Forty towing eyes a year are wanted for a seabed sled. Each is welded to the crest of a level aluminium crossbar, 50 mm in diameter, and takes a 10 mm shackle. The eye points away from the bar's axis, which on the towing bar is 15° forward of vertical. The tow line pulls square to the bar, forward and 30° above level, with 500 N an eye; if the boat turns sharply, one eye may take the whole 1 kN. The sled works in sea water and is powder coated after welding.

The pull comes at 45° to the eye's own direction, so it bends the eye as well as stretching it. A plate set along the bar has a long straight edge to weld. I make that edge 120 mm, in 8 mm 5052-H32, cut by laser with no further machining.

The hole's centre stands 35 mm above the edge. At 1 kN the bending is 710 N × 35 mm = 25 N·m, and the base section of 120 × 8 mm sees 19 MPa. Higher up the lever shrinks faster than the width, so the sides can taper to a round end of 19 mm radius.

A 14 mm hole passes the 10 mm shackle with room for the coating, and leaves 12 mm of metal around it. There are 28 mm between hole and bar for the shackle.

The part in FreeCAD (millimetres):

```python
"""Tow lug."""

from math import acos, degrees
import FreeCAD as App
import Part
from FreeCAD import Vector

Z = Vector(0, 0, 1)
LUG_W = 120
LUG_T = 8
LUG_RISE = 35
LUG_R = 19
LUG_HOLE = 14


def ear(left, right, centre, radius):
    """A plate from a base, left to right, out to a round end."""
    touch = []
    for foot, hand in ((left, 1), (right, -1)):
        toward = foot - centre
        turn = App.Rotation(Z, -hand * degrees(acos(radius / toward.Length)))
        touch.append(centre + turn.multVec(toward.normalize()) * radius)
    top = centre + Vector(0, radius, 0)
    return Part.Face(Part.Wire([
        Part.LineSegment(touch[0], left).toShape(),
        Part.LineSegment(left, right).toShape(),
        Part.LineSegment(right, touch[1]).toShape(),
        Part.Arc(touch[1], top, touch[0]).toShape(),
    ]))


centre = Vector(0, LUG_RISE, 0)
face = ear(Vector(-LUG_W / 2, 0, 0), Vector(LUG_W / 2, 0, 0), centre, LUG_R)

piece = face.extrude(Z * LUG_T)
hole = Part.makeCylinder(LUG_HOLE / 2, LUG_T, centre, Z)

result = piece.cut(hole)
Part.show(result)
```
